We need 3,000 lids a year for the body of a six-rotor drone, each carrying a strapped battery (110 x 36 mm, 190 g, 20 mm strap) behind y = -108 and a damped camera tray ahead of it. With x across and y aft from the midpoint of the middle motors, in mm, the lid rests on 5.5 mm posts tapped M3 at (±29.3, -104.7), (±21.2, 23.9) and (±24, -159), takes two upright tabs of 7 x 2 mm at (±15.5, -155), and holds rubber dampers, made for 6.5 mm holes in 2 mm sheet, at (±17, -114.3) and (±17, -148.3). Propellers of 127 mm turn beside it about (±99, -135), landings reach 3 g, and aerials beneath it must not be screened.

Aerials rule out metal and carbon, and the dampers call for 2 mm sheet, so this is 2 mm FR4, drilled and routed.

The plate is 53.4 mm wide, and 60 mm at the nose. The posts at y = -104.7 lie outside its edge, so each gets a small ear of 4.2 mm radius, which keeps about 8 mm from the propeller. Widening the whole plate to the ears' 67 mm would add weight and leave only 2 mm.

At 3 g the battery presses with 5.6 N. Over the 129 mm between posts that is 5.6 x 129 / 4 = 180 N mm, or about 17 MPa where the windows leave 16 mm of width. A lattice of 6 mm diagonal bars is therefore ample.

Three 26.5 mm slots along each edge lie beside the battery and take its strap; a fourth lies beside the tray. Their inner edges are 42 mm apart, so it drops straight past a 36 mm pack. The tab slots have 0.3 mm of play.

The part in FreeCAD (millimetres):

```python
"""Top plate."""

import math
import FreeCAD as App
import Part
from FreeCAD import Vector

PLATE_T = 2
SLOT_W = 2  # slots for ties and straps
RELIEF_D = 1.2  # corner reliefs of tabs and their slots
M3_HOLE = 3.2
FRONT_MOTOR, FRONT_SWEEP = (99, -135), -23.5
REAR_MOTOR, REAR_SWEEP = (77, 126), 58.5
FRONT_POST = (-76, 0)
REAR_POST = (-116.2, -5.8)
BODY_HALF = 26.7
FLARE_Y, SHELF_HALF = (-150.3, -157.3), 30
NOSE_R = 3.5
NOSE_POST = (24, -159)
LEAD_WINDOW_Y, LEAD_WINDOW = -157.5, (19.6, 6.5, 3)
TOP_TAIL_Y, TOP_TAIL_R, TOP_NOSE_Y = 27, 2.5, -163.7
EAR_R, EAR_BLEND = 4.2, 5
LATTICE_Y, LATTICE_PITCH, LATTICE_CROSSES = -1, 43.5, 3
LATTICE_BAR, LATTICE_HALF, LATTICE_R = 6, 17.7, 2
LATTICE_ENDS = (22.3, -106.4)
TOP_SLOT_X, TOP_SLOT_L, TOP_SLOT_Y = 22, 26.5, (4, -34.3, -71.8, -130)
DIAMOND_HALF, DIAMOND_R = 18, 5
CAMERA_Y = -155
TAB_INNER_X = 12
TOP_TAB_W = 7  # width of the upright tabs
TAB_PLAY = 0.3  # in its slot, both ways: room for the scatter of sheet and router
TRAY_Y, DAMPER_SQUARE = -131.3, 34
DAMPER_HOLE = 6.5
FRONT = (FRONT_MOTOR, FRONT_SWEEP)
REAR = (REAR_MOTOR, REAR_SWEEP)


def on_arm(arm, point):
    """Where a point of a right arm lies in the frame."""
    motor, sweep = arm
    place = Vector(*motor, 0) + App.Rotation(Vector(0, 0, 1), sweep).multVec(Vector(*point, 0))
    return place.x, place.y


def both_sides(points):
    return [(side * x, y) for x, y in points for side in (1, -1)]


EAR_POSTS, TAIL_POSTS = both_sides([on_arm(FRONT, FRONT_POST)]), both_sides([on_arm(REAR, REAR_POST)])
BODY_POSTS = EAR_POSTS + TAIL_POSTS
NOSE_POSTS = both_sides([NOSE_POST])
DAMPERS = both_sides([(DAMPER_SQUARE / 2, TRAY_Y + way * DAMPER_SQUARE / 2) for way in (1, -1)])


def line(start, end):
    return Part.LineSegment(Vector(*start, 0), Vector(*end, 0)).toShape()


def arc(start, middle, end):
    return Part.Arc(Vector(*start, 0), Vector(*middle, 0), Vector(*end, 0)).toShape()


def rounded(corners, radius=None):
    """A face through corners (x, y), rounded to radius; a third value is that corner's own radius."""
    points = [Vector(c[0], c[1], 0) for c in corners]
    arcs = []
    for i, p in enumerate(points):
        r = corners[i][2] if len(corners[i]) > 2 else radius
        back = (points[i - 1] - p).normalize()
        ahead = (points[(i + 1) % len(points)] - p).normalize()
        half = back.getAngle(ahead) / 2
        reach = r / math.tan(half)
        middle = p + (back + ahead).normalize() * (r / math.sin(half) - r)
        arcs.append((p + back * reach, middle, p + ahead * reach))
    edges = []
    for bend, following in zip(arcs, arcs[1:] + arcs[:1]):
        edges.append(Part.Arc(*bend).toShape())
        if (following[0] - bend[2]).Length > 1e-6:  # some arcs run straight into the next
            edges.append(Part.LineSegment(bend[2], following[0]).toShape())
    return Part.Face(Part.Wire(edges))


def mirrored(side):
    """The corners of a plate's right side, then those of its left."""
    return [*side, *[(-x, y, *r) for x, y, *r in reversed(side)]]


def flare(nose_y):
    return [(BODY_HALF, FLARE_Y[0], NOSE_R), (SHELF_HALF, FLARE_Y[1], NOSE_R), (SHELF_HALF, nose_y, NOSE_R)]


def ear(post):
    """Corners of the right ear: its round end, between the blends into the edge."""
    x, y = post
    cos = (BODY_HALF + EAR_BLEND - x) / (EAR_R + EAR_BLEND)  # direction from the post to a blend's centre
    sin = math.sqrt(1 - cos**2)
    rise = (EAR_R - (BODY_HALF - x) * cos) / sin
    return [(BODY_HALF, y + rise, EAR_BLEND), (x + EAR_R / cos, y, EAR_R), (BODY_HALF, y - rise, EAR_BLEND)]


def hole(diameter, point):
    return Part.Face(Part.Wire(Part.makeCircle(diameter / 2, Vector(*point, 0))))


def slot(length, width, point):
    """A slot along y, with round ends."""
    x, y = point
    r = width / 2
    h = length / 2 - r
    return Part.Face(Part.Wire([
        line((x + r, y - h), (x + r, y + h)),
        arc((x + r, y + h), (x, y + h + r), (x - r, y + h)),
        line((x - r, y + h), (x - r, y - h)),
        arc((x - r, y - h), (x, y - h - r), (x + r, y - h)),
    ]))


def tab_places(tab_w, y):
    return both_sides([(TAB_INNER_X + tab_w / 2, y)])


def tab_slot(length, width, point):
    """A tab's slot, with a half-round relief at each end of its long sides."""
    x, y = point
    a, b, r = length / 2, width / 2, RELIEF_D / 2
    return Part.Face(Part.Wire([
        arc((x - a, y - b), (x - a + r, y - b - r), (x - a + 2 * r, y - b)),
        line((x - a + 2 * r, y - b), (x + a - 2 * r, y - b)),
        arc((x + a - 2 * r, y - b), (x + a - r, y - b - r), (x + a, y - b)),
        line((x + a, y - b), (x + a, y + b)),
        arc((x + a, y + b), (x + a - r, y + b + r), (x + a - 2 * r, y + b)),
        line((x + a - 2 * r, y + b), (x - a + 2 * r, y + b)),
        arc((x - a + 2 * r, y + b), (x - a + r, y + b + r), (x - a, y + b)),
        line((x - a, y + b), (x - a, y - b)),
    ]))


def nose_openings(tab_w):
    """Openings at the nose: post holes, lead window, and tab slots. These are relieved in their long sides, so that their ends locate the tabs."""
    length, width = tab_w + TAB_PLAY, PLATE_T + TAB_PLAY
    openings = [hole(M3_HOLE, p) for p in NOSE_POSTS]
    w, h, r = LEAD_WINDOW
    low, high = LEAD_WINDOW_Y - h / 2, LEAD_WINDOW_Y + h / 2
    openings.append(rounded(mirrored([(w / 2, high), (w / 2, low)]), r))
    openings += [tab_slot(length, width, p) for p in tab_places(tab_w, CAMERA_Y)]
    return openings


def diamond(half, radius, y):
    """A diamond on the centre line, about y."""
    return rounded([(half, y), (0, y + half), (-half, y), (0, y - half)], radius)


def lattice():
    """The top plate's windows: bars at 45 degrees cross on the centre line."""
    gap = LATTICE_BAR / math.sqrt(2)  # from a crossing to the windows' points
    crosses = [LATTICE_Y - k * LATTICE_PITCH for k in range(LATTICE_CROSSES)]
    windows = []
    for y in crosses:
        corners = [(gap, y), (LATTICE_HALF, y + gap - LATTICE_HALF), (LATTICE_HALF, y + LATTICE_HALF - gap)]
        for side in (1, -1):
            windows.append(rounded([(side * cx, cy) for cx, cy in corners], LATTICE_R))
    for y in crosses[:-1]:
        windows.append(diamond(LATTICE_PITCH / 2 - gap, LATTICE_R, y - LATTICE_PITCH / 2))
    for base, apex in zip(LATTICE_ENDS, (crosses[0] + gap, crosses[-1] - gap)):
        windows.append(rounded([(0, apex), (base - apex, base), (apex - base, base)], LATTICE_R))
    return windows


up = Vector(0, 0, PLATE_T)
outline = rounded(mirrored([(BODY_HALF, TOP_TAIL_Y, TOP_TAIL_R), *ear(EAR_POSTS[0]), *flare(TOP_NOSE_Y)]))
plate = outline.extrude(up)

openings = lattice()
openings.append(diamond(DIAMOND_HALF, DIAMOND_R, TRAY_Y))
openings += [slot(TOP_SLOT_L, SLOT_W, p) for p in both_sides([(TOP_SLOT_X, y) for y in TOP_SLOT_Y])]
openings += [hole(DAMPER_HOLE, p) for p in DAMPERS]
openings += [hole(M3_HOLE, p) for p in BODY_POSTS]
openings += nose_openings(TOP_TAB_W)
plate = plate.cut([face.extrude(up) for face in openings])

result = plate
Part.show(result)
```
